This shaft carries a four-pole alternator's rotor and the gear that drives it, at 1,800 rpm and 560 N m. Positions run from the gear's free face.

- Gear: 0 to 60 mm, bore 48 mm, key 14 × 9 × 50, held by an end plate and M12 bolt. Tooth forces at 90 mm radius: 6.2 kN tangential, 2.3 kN radial, 1.6 kN axial.
- Rubber-lipped oil seal for a 55 mm shaft: 67 to 75 mm.
- Spherical roller bearing, bore 55 mm: 80 to 111 mm.
- Wound rotor, bore 70 mm: 192 to 492 mm. Its fan sleeve leaves 100 mm diameter free from 114 mm.
- Exciter, bore 66 mm: 492 to 592 mm.
- Ball bearing, bore 55 mm: 612 to 633 mm.
- Rotor and exciter go on from the ball-bearing end.
- Oil at the gear end, dry beyond the seal.
- 1,500 a year.

The gear overhangs its bearing by about 65 mm, so bending decides the strength there. The tooth forces give roughly 0.5 kN m at the bearing, or 31 MPa in 55 mm. Torsion in the 48 mm gear seat, taken at 42.5 mm across the keyseat, is 37 MPa. 42CrMo4 carries both easily and can be hardened locally.

The shaft is turned from bar, keyseated and ground on its seats. It steps down both ways from a 78 mm collar, so every piece slides freely to its own seat. The collar stops the rotor, whose seat is 0.09 mm oversize. Just 10 MPa of grip over 70 × 300 mm, at a friction of 0.12, holds 2.8 kN m, so the rotor needs no key.

The seal's track is induction hardened against lip wear. At 54.9 mm it is slightly under the bearing seat, so the bearing passes without scoring it. A 4 mm cone leads the lip on. The shaft starts 1 mm inside the gear, which lets the end plate clamp the gear.

CAD program (CadQuery, mm):

```python
"""Rotor shaft. The gear's free face, from which the brief measures, lies at z = 38, and z runs toward the ball bearing."""

import cadquery as cq

GEAR_Z = 38
GEAR_W = 60
TIGHT = 0.07
CORE_TIGHT = 0.09
GEAR_TIGHT = 0.035  # H6/r5, so that the hardened gears go on under 200 C
BEARING_ID = 55
BEARING_W = 21
ROTOR_BEARING_W = 31  # sealed spherical roller bearing 2211 beside the output gear
ROLLER_SEAT = BEARING_ID + 0.02  # m5
TRACK_D = 54.9
TRACK_NOSE = 51.3
TRACK_LEAD = 4
ROTOR_BEARING_Z = 118
BOSS_Z = ROTOR_BEARING_Z + ROTOR_BEARING_W
CARRIER_Z = 650
CORE_Z = 230
CORE_L = 300
END_D, PINION_SEAT, SHOULDER_D, CORE_SEAT = 48, 56, 66, 70
KEY_L, KEYS = 50, {END_D: (14, 9, 5.5, 3.8), PINION_SEAT: (16, 10, 6, 4.3), 20: (6, 6, 3.5, 2.8)}  # DIN 6885: width, height, depths in shaft and hub
STAR_ZS = (-73, -20, -10)
ROTOR_STEPS = [(END_D + GEAR_TIGHT, GEAR_Z + 1), (TRACK_D, GEAR_Z + GEAR_W), (ROLLER_SEAT, ROTOR_BEARING_Z - 1), (SHOULDER_D, BOSS_Z),
               (78, CORE_Z - 20), (CORE_SEAT + CORE_TIGHT, CORE_Z), (SHOULDER_D + TIGHT, CORE_Z + CORE_L), (BEARING_ID + 0.01, CARRIER_Z), (0, CARRIER_Z + BEARING_W)]
TAP_DRILL = {5: 4.2, 6: 5, 8: 6.8, 10: 8.5, 12: 10.2, 16: 14.5}


def turned(*points):
    """A solid of revolution from (radius, z) corners."""
    return cq.Workplane("XZ").polyline(points).close().revolve(360, (0, 0, 0), (0, 1, 0))


def shaft_outline(steps, lead=0.5):
    """(radius, z) corners of a stepped shaft, with a chamfer on each outer corner but the slightest."""
    points, before = [], 0
    for d, z in steps:
        if 0 < d - before < 2:
            points += [(before / 2, z), (d / 2, z)]
        elif d == TRACK_D:
            points += [(before / 2, z), (TRACK_NOSE / 2, z), (d / 2, z + TRACK_LEAD)]
        elif d > before:
            points += [(before / 2, z), (d / 2 - lead, z), (d / 2, z + lead)]
        else:
            points += [(before / 2, z - lead), (before / 2 - lead, z), (d / 2, z)]
        before = d
    return points


def tapped_end(d, z):
    """A blind thread 2.5 d deep, going up into a shaft's end at z."""
    core = TAP_DRILL[d] / 2
    return turned((0, 0), (d / 2, 0), (d / 2, 2.5 * d), (core, 2.5 * d), (core, 3 * d), (0, 3 * d + 0.36 * core)).translate((0, 0, z))


def keyseat(d, z, length):
    """The room of a key on the +y side of a shaft."""
    width, height, depth, _ = KEYS[d]
    return cq.Workplane("XZ", origin=(0, d / 2 - depth, z)).slot2D(length, width, 90).extrude(-height)


INPUT_KEYS = {END_D: (STAR_ZS[0] + STAR_ZS[2]) / 2, PINION_SEAT: GEAR_Z + GEAR_W / 2}

result = (
    turned(*shaft_outline(ROTOR_STEPS))
    .cut(tapped_end(12, ROTOR_STEPS[0][1]))
    .cut(keyseat(END_D, INPUT_KEYS[PINION_SEAT], KEY_L))
)
```
